Between the front and rear wheels of a tracked pool cleaner there is an open gap on each side, where twigs and fingers get in. Close it with a cover.

Work from the point midway between the axles, with distances outward counted from the cleaner's middle. The wheels are 94 mm across on centres 252 mm apart, and their faces lie at 145 mm; stay inside that. The track's inner face runs 47 mm above and below the axle line. Its driving teeth stand 4 mm further in, but only out to 122 mm. Two bosses on the chassis end at 118 mm, 58 mm before and behind the middle and 7 mm above the axle line, with pilots for 2.9 mm screws.

It scrapes along pool walls and steps and lies in the sun. The owner takes it off to change a track. We need 80,000 a year for both sides, ideally from one tool.

The plate lives in the gap the wheels and track leave. Its skirt starts at 131.5 mm, outboard of the driving teeth, and is 90 mm high, so 2 mm remains to the track above and below. The ends are hollowed to a radius of 47.6 mm about each axle, 0.6 mm clear of the wheels, which is too narrow for twigs.

ASA keeps its colour in the sun. The wall is 2.4 mm, and the face is crowned to a 420 mm radius with a long raised crease, which stiffens it and takes the scrapes first. The highest point is at 144 mm, still inside the wheels' faces.

Two hollow posts reach back to the bosses at 118 mm. The screws sit at the bottom of 6.4 mm wells, so their heads never touch a wall. Fore and aft are mirror images, so the same moulding, turned round, fits the other side.

The part in FreeCAD (millimetres):

```python
"""Side plate. The origin lies midway between the axles, in the cleaner's middle; y points down and z outward."""

import math
import FreeCAD as App
import Part
from FreeCAD import Vector

TRACK_PITCH = 14
TRACK_RUN = 18  # pitches between the axles
WHEELBASE = TRACK_RUN * TRACK_PITCH
SMALL_CLEAR = 3.3
PLATE_FACE = 143.5
PLATE_SEAT = 118
PLATE_SCREWS = (WHEELBASE / 2 - 58, WHEELBASE / 2 + 58)
PLATE_SCREW_UP = 7


def tan(degrees):
    return math.tan(math.radians(degrees))


def prism(x, y, z0, z1, draft=1.0):
    """The rectangle from -x, -y to x, y at z0, drawn up to z1 and narrowing on the way by its draft."""
    long = z1 - z0
    slope = long * tan(draft)
    solid = Part.makeWedge(-x, 0, -y, -y + slope, -x + slope, x, long, y, y - slope, x - slope)
    solid.Placement = App.Placement(Vector(0, 0, z0), App.Rotation(Vector(1, 0, 0), 90))
    return solid


def post(x, y, d, z0, z1, draft=0.6):
    """A round of diameter d at z0 that narrows toward z1 by its draft; a negative draft widens it."""
    base, long = Vector(x, y, z0), z1 - z0
    if draft:
        return Part.makeCone(d / 2, d / 2 - long * tan(draft), long, base)
    return Part.makeCylinder(d / 2, long, base)


def plate_screws():
    return [(x - WHEELBASE / 2, -PLATE_SCREW_UP) for x in PLATE_SCREWS]


def plate_body(inset):
    """The side plate between the wheels, about its own middle; a room is open toward the chassis."""
    half, high, reach, skirt, bevel = WHEELBASE / 2, 45, 47.6, 12, 4
    body = prism(half - 20 - inset, high - inset, PLATE_FACE - skirt - bool(inset), PLATE_FACE + 0.5, 1)
    for x in (-half, half):
        body = body.cut(post(x, 0, 2 * (reach + inset), PLATE_FACE - skirt - 2, PLATE_FACE + 1, -1))
        body = body.cut(post(x, 0, 2 * (reach + inset - 1), PLATE_FACE - bevel - 1 - 0.4 * inset, PLATE_FACE + 1, -45))
    crown = Part.makeCylinder(420 - inset, WHEELBASE)  # crowned across
    crown.Placement = App.Placement(Vector(-half, 0, PLATE_FACE - 420), App.Rotation(Vector(0, 1, 0), 90))
    body = body.common(crown)
    for x, y in plate_screws():
        body = body.cut(post(x, y, 6.4 + 1.6 * inset, PLATE_SEAT + 2.4 - inset, PLATE_FACE + 1, -0.6))
    return body.removeSplitter()


plate = plate_body(0).cut(plate_body(2.4))
for x, y in plate_screws():
    plate = plate.fuse(post(x, y, 10.2, PLATE_SEAT, PLATE_FACE - 2, -0.6)).removeSplitter()
    plate = plate.cut(post(x, y, 6.4, PLATE_SEAT + 2.4, PLATE_FACE + 1, -0.6))
    plate = plate.cut(post(x, y, SMALL_CLEAR, PLATE_SEAT, PLATE_FACE, 0))

# the long raised crease
foot = Part.Wire(Part.Ellipse(Vector(0, 21, PLATE_FACE - 1.6), 58, 7).toShape())
crest = Part.Wire(Part.Ellipse(Vector(0, 21, PLATE_FACE + 0.5), 40, 0.8).toShape())
plate = plate.fuse(Part.makeLoft([foot, crest], True, True)).removeSplitter()

result = plate
Part.show(result)
```
